Behind a robot joint's motor, this piece holds the shaft's rear bearing and carries brake and circuit boards. Heights are from the motor frame's rear face, rearward positive; angles are from the joint's cable port.

- Frame: bore Ø65.04, outside Ø69.
- Winding: up to height −2, between radii 20 and 31.
- Turning parts: the rotor, Ø38.5, ends at height −5.5. The shaft and the brake's hub, Ø23.6, pass through the middle of this piece.
- Rear bearing: Ø32 × 7, from −4.5 to 2.5. It must slide against a wave spring that works at 1 mm behind it.
- Brake: Ø64, 1.2 N·m, seated at height 5. Four M2.5 studs on a 55 circle at 45° hold it and the boards, and reach 4 into this piece.
- Four M4 screws on a 75 circle at ±65° and ±115° clamp carrier and frame to the housing.
- Housing wall: radius 42 at these screws, at least 36.7 elsewhere.
- Supply leads rise at 0°, close outside the frame. Motor leads, a bundle 6 wide, pass at 90° from radius 28 outward.
- 4,500 a year.

Bearing seat and frame pilot must run true to each other, so both are turned in one clamping from 6061-T6. The outline and holes are milled after that.

The plate is 5 mm thick, which puts the brake at its height and gives the studs their thread. A hub reaches forward round the bearing. Its seat has 0.02 mm of play for sliding, and a 1.5 mm web behind it backs the spring.

The body is a Ø69 disc, so the supply leads pass outside it. Only four ears of 3.6 mm radius reach out to the M4 screws, and they stay 0.9 mm off the housing. An 8 mm slot lets the motor leads through.

A pilot 1.5 mm long centres the piece in the frame. Left solid, it would come within 0.5 mm of the winding. It is hollowed to a 1 mm rim, which leaves 2 mm above the winding and at least 0.7 mm between the rim's inner edge and the winding's corner. The ears have nothing under them, so the screws may only be drawn lightly.

The part in OpenSCAD (millimetres):

```openscad
// Large brake carrier. z starts at the joint's output seam; the motor frame's rear face, height 0 in the brief, is at z = 75.5.

$fn = 192;
eps = 0.01;

EDGE = 0.3;                       // chamfers
LEAD_IN = 0.5;
SLIP_FIT = 0.02;
SPACER = 4;
FRAME_WALL = 2;
CARRIER_PLATE = 5;
CARRIER_WEB = 1.5;
CARRIER_PILOT = 1.5;
SPRING = 1;
CARRIER_HUB = 3;                  // round the rear bearing
PILOT_WALL = 1;                   // round the relief over the winding
TIE_ANGLES = [65, 115, 245, 295];
EAR_R = 3.6;
EAR_FILLET = 4.5;
LEAD_SLOT = 8;
PILLAR_CIRCLE = 27.5;
PILLAR_ANGLE = 45;
BOARD_R = 31;
TIE_CLEAR = 4.5;                  // clearance holes
PILLAR_HOLE = 2.5;

floor_z = 47;                     // floor of the motor frame
stator_r = 32.5;
stack = 19;
rotor_hub = 1;                    // stands out toward the rear bearing
bearing_outside = 32;
bearing_width = 7;

seat_r = bearing_outside / 2;
stack_z = floor_z + SPACER;
rear_bearing = stack_z + stack + rotor_hub;
spring_z = rear_bearing + bearing_width;
brake_z = spring_z + SPRING + CARRIER_WEB;
frame_top = brake_z - CARRIER_PLATE;
frame_r = stator_r + FRAME_WALL;
lead_slot = stator_r - 2;
tie_r = stator_r + 5;
carrier_r = max(frame_r, BOARD_R);

// Half the section, as radius and height; the pilot is hollowed over the winding.
module carrier_profile() {
    pilot = stator_r;
    hub = seat_r + CARRIER_HUB;
    rim = tie_r + EAR_R + 0.5;
    web = seat_r - 2.5;
    low = frame_top - CARRIER_PILOT;
    seat = spring_z + SPRING;
    slide = seat_r + SLIP_FIT / 2;
    polygon([
        [slide, rear_bearing + EDGE], [slide + EDGE, rear_bearing],
        [hub - EDGE, rear_bearing], [hub, rear_bearing + EDGE],
        [hub, frame_top], [pilot - PILOT_WALL, frame_top], [pilot - PILOT_WALL, low],
        [pilot - LEAD_IN, low], [pilot, low + LEAD_IN],
        [pilot, frame_top], [rim, frame_top],
        [rim, brake_z], [web, brake_z], [web, seat], [slide, seat]
    ]);
}

// A disc with four ears, which leaves the cables their way.
module carrier_plan() {
    offset(r = -EAR_FILLET) offset(delta = EAR_FILLET) {
        circle(carrier_r);
        for (angle = TIE_ANGLES)
            rotate(angle) translate([tie_r, 0]) circle(EAR_R);
    }
}

module lead_way() {
    hull()
        for (y = [lead_slot, lead_slot + LEAD_SLOT])
            translate([0, y]) circle(d = LEAD_SLOT);
}

// Holes through the plate.
module bore(radius, angles, d) {
    for (angle = angles)
        rotate(angle) translate([radius, 0, frame_top - eps])
            cylinder(d = d, h = CARRIER_PLATE + 2 * eps);
}

difference() {
    intersection() {
        rotate_extrude() carrier_profile();
        linear_extrude(brake_z + 1) carrier_plan();
    }
    linear_extrude(brake_z + 2) lead_way();
    bore(tie_r, TIE_ANGLES, TIE_CLEAR);
    bore(PILLAR_CIRCLE, [for (k = [0:3]) PILLAR_ANGLE + k * 90], PILLAR_HOLE);
}
```
